Three of these clamps hold an optional rotary encoder against the flat end face of a machine, and they stay on the machine when it is delivered without one. The encoder's flange has a rim 58 mm across and 3 mm thick that lies on the face, with a groove 3 mm wide behind it and a body 58 mm across behind that; each clamp sits on an M4 thread, on a 70 mm circle round the encoder's axis, and has to let the encoder in and out without being taken off. They carry only the encoder's weight and the small drag of its shaft, indoors; 600 a year.

Letting the encoder in with the clamps in place decides the shape: a round head with one flat, turned about its own screw. The head is 14 mm across, so its round side reaches 35 - 7 = 28 mm from the encoder's axis and grips the 29 mm rim by 1 mm. The flat is 5 mm from the screw's centre. Turned inward, it stands at 30 mm and lets the rim pass with 1 mm to spare.

Under the head is a 9 mm neck, 2.8 mm high. That is 0.2 mm less than the rim's thickness, so the screw presses the head on the rim before the neck touches the face. The head is 2.2 mm thick and fits the 3 mm groove.

The clamps are turned from bar, and the flat is milled afterwards. Stainless 303 cuts freely and needs no coating, which would wear off where the head slides on the rim.

The model, in CadQuery:

```python
"""Encoder clamp."""

import cadquery as cq

CLAMP_H = 5
CLAMP_FLAT = 5
M4_CLEAR = 4.5
BOSS_D, BOSS_H = 9, 2.8
CLAMP_D = 14
EDGE = 0.1

clamp = (
    cq.Workplane("XY")
    .circle(BOSS_D / 2)
    .extrude(BOSS_H)
    .edges("<Z")
    .chamfer(EDGE)
    .union(cq.Workplane("XY", origin=(0, 0, BOSS_H)).circle(CLAMP_D / 2).extrude(CLAMP_H - BOSS_H))
    .edges(cq.selectors.RadiusNthSelector(-1))
    .chamfer(EDGE)
    .faces(">Z")
    .workplane()
    .hole(M4_CLEAR)
    .edges(cq.selectors.RadiusNthSelector(0))
    .chamfer(EDGE)
)

flat = cq.Workplane("YZ", origin=(-CLAMP_FLAT, 0, 0)).rect(CLAMP_D, 4 * CLAMP_H).extrude(-CLAMP_D / 2)

result = clamp.cut(flat)
```
